Hydraulic cylinders with walls of 6.5 and 7.5 mm need threaded oil connections on their tubes. One connection piece should suit all of them.

- Tubes: 76 and 105 mm outside. Each has a flat round recess, 20.2 mm wide and 1.5 mm deep, with a 6 mm oil hole in its middle.
- Fittings: G3/8 to ISO 1179-1, with a 12 mm threaded shank. They seal on the end face under a hexagon 22 mm across flats.
- Pressure: up to 160 bar, with mineral oil.
- The joint to the tube must be tight for good; fittings are changed now and then.
- Quantity: eight per machine, 480 a year.

The tube walls are too thin for a G3/8 thread, so the thread goes into a boss that is welded on. S355 welds well. At 480 a year the boss is drilled, tapped and parted off from 30 mm bar, and then coned.

Its foot, 20 mm across, drops into the recess and centres the boss over the oil hole. Above the foot a 45° cone opens to the full 30 mm. It forms the groove for the weld, which stays well below the sealing face. At 160 bar the oil lifts the foot with 16 × 320 mm² = 5.1 kN, or 82 N per millimetre round it.

The full thread is 13 mm deep, 1 mm more than the shank. Only a 6 mm passage goes on through the foot. The end face is flat over 28 mm, enough for the hexagon's 25.4 mm across corners. Inside the cone the wall thins to 3.9 mm: 16 × 15.25/(2 × 3.9) = 31 MPa.

CAD program (build123d, mm):

```python
"""Port boss. Port G3/8, ISO 1179-1; the cone at its foot takes the weld."""

from build123d import *

UP = (0, 0, 1)
DOWN = (0, 0, -1)
PITCH = {3: 0.5, 4: 0.7, 5: 0.8, 6: 1, 8: 1.25, 10: 1.5, 12: 1.75, 16: 2, 20: 2.5}
G14, G38, G34 = 13.16, 16.66, 26.44  # pipe threads, ISO 228
G_PITCH = {G14: 1.337, G38: 1.337, G34: 1.814}
CORE = {3: 2.5, 4: 3.3, 5: 4.2, 6: 5, 8: 6.8, 10: 8.5, 12: 10.2, 16: 14, 20: 17.5, G14: 11.8, G38: 15.25, G34: 24.6}  # tap drills
PORT_BOSS_D, PORT_BOSS_L, PORT_FOOT, PORT_SINK, PORT_WAY, PORT_THREAD_L = 30, 20, 20, 1.5, 6, 13


def at(point, way=UP, across=None):
    """A place whose z points along way, and whose x along across."""
    return Plane(point, x_dir=across, z_dir=way).location


def outline(plane, corners):
    """A polygon on a plane; a third number rounds that corner."""
    points = [c[:2] for c in corners]
    clockwise = sum(a[0] * b[1] - a[1] * b[0] for a, b in zip(points, points[1:] + points[:1])) < 0
    with BuildSketch(plane) as shape:
        Polygon(*(points[::-1] if clockwise else points), align=None)
        for u, v, r in (c for c in corners if len(c) == 3):
            fillet(shape.vertices().sort_by_distance((u, v, 0))[0], r)
    return shape.sketch


def boss(d, places, way, length, mode=Mode.ADD):
    with Locations(*[at(p, way) for p in places]):
        Cylinder(d / 2, length, align=(Align.CENTER, Align.CENTER, Align.MIN), mode=mode)


def drill(d, places, way, depth):
    boss(d, places, way, depth, Mode.SUBTRACT)


def tap(d, places, way, depth):
    """A blind thread, drilled three pitches deeper."""
    drill(d, places, way, depth)
    drill(CORE[d], places, way, depth + round(3 * {**PITCH, **G_PITCH}[d]))


def turn(profile, mode=Mode.ADD):
    """Revolves (radius, z) corners about z."""
    revolve(outline(Plane.XZ, profile), Axis.Z, mode=mode)


r, foot = PORT_BOSS_D / 2, PORT_FOOT / 2
with BuildPart() as p:
    turn([(PORT_WAY / 2, 0), (foot, 0), (foot, PORT_SINK), (r, PORT_SINK + r - foot), (r, PORT_BOSS_L - 1), (r - 1, PORT_BOSS_L), (PORT_WAY / 2, PORT_BOSS_L)])
    tap(G38, [(0, 0, PORT_BOSS_L)], DOWN, PORT_THREAD_L)

result = p.part
```
